Each plug-in arm of a drone has a power plug inside its hollow spigot, and this part holds the plug square and closes the bore against water from the arm. The spigot's bore is 59 mm, ends at a step down to 56 mm, and has a notch 3.1 mm wide that breaks through its wall to the 62 mm outside; the plug's body is 22 × 11 mm, with its long side square to the notch's radius, and its flange has M3 × 6 screws 46 mm apart, measures 30 × 15 mm round the body and is 3 mm thick. The plug is keyed: seen from the drone's body with the notch on top, its plus end lies left on arms for anticlockwise rotors and right on arms for clockwise ones. The key pin of the socket that takes the spigot enters the same notch and ends 3.5 mm from the step, so no more than 3.5 mm is free between step and flange. The only load is the push and pull of plugging in, and the yearly need is 1,200.

A flat disc against the bore's step does the whole job, so I cut it by laser from aluminium plate and tap two holes. Aluminium holds M3 threads that a thin plastic disc wouldn't.

The thickness is 3 mm. A 6 mm screw passes the 3 mm flange and fills the thread without standing out behind. The disc is 58.7 mm across, which leaves 0.15 mm all round for the glue that seals it.

A tab 2.9 mm wide reaches into the notch, to 30.7 mm from the centre. It sets the plug's long side at the right angle without a jig and stays inside the spigot's outside diameter. It doesn't tell the plug's two ends apart: the screws also fit half a turn round, and a plug fitted that way won't enter its keyed socket. The plus end must therefore be checked against the arm's hand before the plug is screwed down. The window is 24 × 13 mm, 1 mm clear of the plug's body on every side, and the flange covers it.

CAD program (build123d, mm):

```python
"""Plug carrier. Shuts the spigot against water from the arm; the plug's flange is bedded over its window in silicone."""

from build123d import *

PILOT_D = 62
KEY_D = 3
SPIGOT_BORES = (59, 56, 54)
CARRIER_T = 3
PLUG = (22, 11)
PLUG_SCREWS = 23
CUT = Mode.SUBTRACT


def pair(x, y):
    return [(x, y), (-x, y)]


def holes(d, places):
    """Discs to cut from a sketch."""
    return [Pos(*p) * Circle(d / 2, mode=Mode.PRIVATE) for p in places]


with BuildPart() as carrier:
    with BuildSketch():
        Circle(SPIGOT_BORES[0] / 2 - 0.15)
        RectangleRounded(PLUG[0] + 2, PLUG[1] + 2, 1.5, mode=CUT)
        with Locations((0, PILOT_D / 2 - 0.3)):  # the tab that clocks it in the spigot's notch
            Rectangle(KEY_D - 0.1, KEY_D, align=(Align.CENTER, Align.MAX))
        add(holes(3, pair(PLUG_SCREWS, 0)), mode=CUT)
    extrude(amount=CARRIER_T)

result = carrier.part
```
